A linear motor's magnets lie in an open channel along a 2,000 mm track, in a cell where wire scraps fall. Something must keep the scraps off them.

- The channel is 40 mm wide between two steel rails. The magnets' tops, 26 mm wide along its middle, form its floor, except in the last 40 mm at each end, where an aluminium filler lies level with them under the stop block.
- The motor coil passes 0.8 mm above the magnets at 1 m/s and must never touch the cover.
- A stop block presses down on each end of the cover. Its middle is 987.5 mm from the track's middle.
- Through each block's middle passes an 8 mm dowel, with an M6 screw 11 mm to either side across the track.
- The cover must lie flat over its whole length with nothing holding it between the blocks.
- 20 are needed a year.

With only 0.8 mm between magnets and coil, the cover has to be thin and must not lift. I make it 0.3 mm thick, which leaves 0.5 mm of running clearance.

Hard-rolled 301 stainless is slightly magnetic, so the magnets themselves hold the strip down. A plastic film would lie loose between the two ends.

The strip is 39.6 mm wide, 0.2 mm clear of each rail, and runs the full 2,000 mm so that both stop blocks clamp it. Each end has a 9.5 mm hole for the dowel and two of 7.5 mm for the screws. That is 0.75 mm of play all round, so dowel and screws pass through without fitting and the strip carries none of the stop's load. Webs of 2.5 mm remain between the holes. A laser cuts the outline and holes from flat strip, with no tool to pay for.

CAD program (CadQuery, mm):

```python
"""Magnet cover. Hard-rolled 301 is slightly magnetic, so the magnets hold the strip flat; the stops clamp its ends."""

import cadquery as cq

TRACK_L = 2000
RIB_W = 40
MAGNET_W = RIB_W - 0.4
STRIP_T = 0.3
STRIP_PLAY = 0.75
STOP_T = 25
STOP_Y = (TRACK_L - STOP_T) / 2
STOP_SCREW_XS = (-11, 11)
STOP_DOWEL = 8

strip = (
    cq.Workplane("XY")
    .rect(MAGNET_W, TRACK_L)
    .pushPoints([(0, -STOP_Y), (0, STOP_Y)])
    .circle(STOP_DOWEL / 2 + STRIP_PLAY)
    .pushPoints([(x, y) for y in (-STOP_Y, STOP_Y) for x in STOP_SCREW_XS])
    .circle(6 / 2 + STRIP_PLAY)
    .extrude(STRIP_T)
)

result = strip
```
